The disc joins a motor's outer magnet ring to its shaft. Measure forward from the end face of the fixed stator boss.
- Shaft: knurled, 9.03 across, from 0 to a 10.5 mm collar whose face is at 4.3.
- Yoke: steel ring, bore 43.6, outside 46, front end at 2.1.
- 28 alternating magnets line the yoke, evenly spaced, 1.5 thick and up to 3.8 wide, front ends at 0.1. They need spacing, and the yoke must not slip round.
- Stator: 40 across; coil ends, a ring 26.6 inside and 38 outside, reach 1.5.
- A fixed wall ahead at 3.6 keeps grease from the motor. Its collar, 13.5 inside and 15.5 outside, reaches back to 2.4; leakage past it must be small, without rubbing.
- Peak torque 0.55 N m, up to 3,240 rpm, storage to -10 °C.
- 2,000 a year.

A steel disc would draw the field from one magnet to the next at their ends, so this one is 7075 aluminium. Spigot and bore are turned in one chucking, so the magnets run true; the slots and windows are milled.

The spigot is 43.64 mm, a press of 0.04 in the yoke. Aluminium shrinks more than steel: 43.6 × 11e-6 × 40 K is 0.02, so half the press remains even at -20 °C. Twenty-eight slots, 3.85 wide and 1.5 deep, take the magnets' ends. The fingers between them space the magnets and, through them, key the yoke.

The web is 1.2 thick and runs 0.5 clear of the coils and 0.4 clear of the wall. Round the hub, a groove from 13 to 16 mm takes the fixed collar with 0.25 on each side, a labyrinth that doesn't rub. The hub is thickened behind it to leave 1.5 mm under the groove. Six 8 mm windows save about a gram.

The part in build123d (millimetres):

```python
"""Rotor disc. Its z points forward from the fingers' rear ends, 1.4 behind the stator boss's end face.

A name that ends in _Z is a distance from the motor's rear face, which is 20.3 behind that end face.
"""

from build123d import *

EDGE, LEAD_IN = 0.2, 0.3
STATOR_D = 40
POLES, AIR_GAP, MAGNET_T, MAGNET_L, MAGNET_ARC = 28, 0.3, 1.5, 10, 10
YOKE_D, YOKE_L, YOKE_Z, YOKE_PRESS = 46, 12, 10.4, 0.04  # pressed on the disc: still tight at -20 C
COMB_L, COMB_SLOT_W = 1.5, 3.85  # the disc's fingers, which space the magnets and key the yoke
DISC_Z, DISC_T, DISC_RIM_BORE = 22.3, 1.2, 41.4
DISC_HOLES, DISC_HOLE_D, DISC_HOLE_PCD = 6, 8, 29
HUB_D = 13
HUB_BORE = 9
HUB_Z = 20.8
HUB_END_Z = 24.6
HUB_BACK_D = 19
MAZE_D = 16
YOKE_BORE = STATOR_D + 2 * (AIR_GAP + MAGNET_T)
SPIGOT_Z = YOKE_Z + MAGNET_L
COMB_Z = SPIGOT_Z - COMB_L


def contour(*corners, origin=0):
    """The half section of a turned piece as (radius, z), from corners (diameter, z) or (diameter, z, chamfer)."""
    at = [Vector(c[0] / 2, c[1] - origin) for c in corners]
    points = []
    for k, corner in enumerate(corners):
        ways = [(at[n % len(at)] - at[k]).normalized() * corner[2] for n in (k - 1, k + 1)] if len(corner) > 2 else [Vector()]
        points += [(round((at[k] + way).X, 4), round((at[k] + way).Y, 4)) for way in ways]
    return points


def half_section(points):
    with BuildSketch(Plane.XZ) as section:
        Polygon(*points, align=None)
    return section.sketch


ROTOR_DISC = contour(
    (YOKE_BORE + YOKE_PRESS, COMB_Z, LEAD_IN), (YOKE_BORE + YOKE_PRESS, YOKE_Z + YOKE_L), (YOKE_D, YOKE_Z + YOKE_L),
    (YOKE_D, DISC_Z + DISC_T, EDGE), (HUB_D, DISC_Z + DISC_T), (HUB_D, HUB_END_Z, EDGE), (HUB_BORE, HUB_END_Z, LEAD_IN),
    (HUB_BORE, HUB_Z), (HUB_BACK_D, HUB_Z), (HUB_BACK_D, DISC_Z), (DISC_RIM_BORE, DISC_Z), (DISC_RIM_BORE, COMB_Z), origin=COMB_Z)

with BuildPart() as disc:
    revolve(half_section(ROTOR_DISC), Axis.Z)
    with PolarLocations(DISC_HOLE_PCD / 2, DISC_HOLES):
        Hole(DISC_HOLE_D / 2)
    with BuildSketch():  # a slot for each magnet's end
        with PolarLocations(DISC_RIM_BORE / 2, POLES, MAGNET_ARC / 2):
            Rectangle(2 * MAGNET_T, COMB_SLOT_W)
    extrude(amount=COMB_L, mode=Mode.SUBTRACT)
    with BuildSketch(Plane.XY.offset(DISC_Z - COMB_Z)):  # the labyrinth's groove
        Circle(MAZE_D / 2)
        Circle(HUB_D / 2, mode=Mode.SUBTRACT)
    extrude(amount=DISC_T, mode=Mode.SUBTRACT)

result = disc.part
```
